Two of these slide in the rotor of a vacuum pump's first stage and sweep the gas round. Distances are from the rotor's axis.
- Rotor: steel, 14.96 radius, with two opposite slots 5.00 wide whose roots are at 6.2.
- Cylinder: honed iron, bore 34, its centre 2 from the rotor's axis, 14.00 wide between ground plates. The tip stays on the bore, which lies between 15 and 19 from the axis.
- One coil spring of 2.5 outside diameter, with a 1.5 x 26 pin inside, runs through the shaft and pushes both vanes out. It needs about 26.9 mm between its seats when the vanes are level.
- Up to 1 bar across the vane; 1,400 rpm, about 2.5 m/s at the tip.
- Oil film, up to 80 °C.
- 8,000 a year.

The vane rubs on iron at 2.5 m/s with only an oil film, so I want something that wears kindly and is light. Phenolic laminate does both, and at 8,000 a year it is simply milled from sheet.

Length is a compromise. At 8.4 mm the vane clears the slot's root by 0.4 when pushed in to 15. Fully out at 19 it still has 4.4 mm in the slot, just over half, so it doesn't tilt and jam. Thickness is 4.95 and width 13.95, each leaving 0.05 of play. Both are held to ±0.02, since this play is also the leak.

The tip is rounded at 4 mm. As the rotor turns, the line of contact wanders by 4 x 2 / 13 = 0.6 mm either side of the middle, well inside the thickness, so an edge never scrapes. A hole of 2.8, 5 deep, takes the spring and sets its fitted length at 26.9. It leaves walls of about 1.1 mm, which is the thinnest place.

The model, in CadQuery:

```python
"""First vane. The origin is the middle of its tip, not the rotor's axis; the tip points to +X, and Z runs along the rotor."""

import math

import cadquery as cq

STAGES = (14, 9)
END_PLAY = 0.05
CROSS_HOLE = 2.8
VANE_L, VANE_T, VANE_TIP, VANE_POCKET = 8.4, 4.95, 4, 5
width = STAGES[0]

shoulder = -VANE_TIP + math.sqrt(VANE_TIP**2 - (VANE_T / 2) ** 2)

result = (
    cq.Workplane("XY")
    .moveTo(-VANE_L, -VANE_T / 2)
    .lineTo(shoulder, -VANE_T / 2)
    .threePointArc((0, 0), (shoulder, VANE_T / 2))
    .lineTo(-VANE_L, VANE_T / 2)
    .close()
    .extrude((width - END_PLAY) / 2, both=True)
    .faces("<X")
    .workplane(origin=(-VANE_L, 0, 0))
    .hole(CROSS_HOLE, VANE_POCKET)
)
```
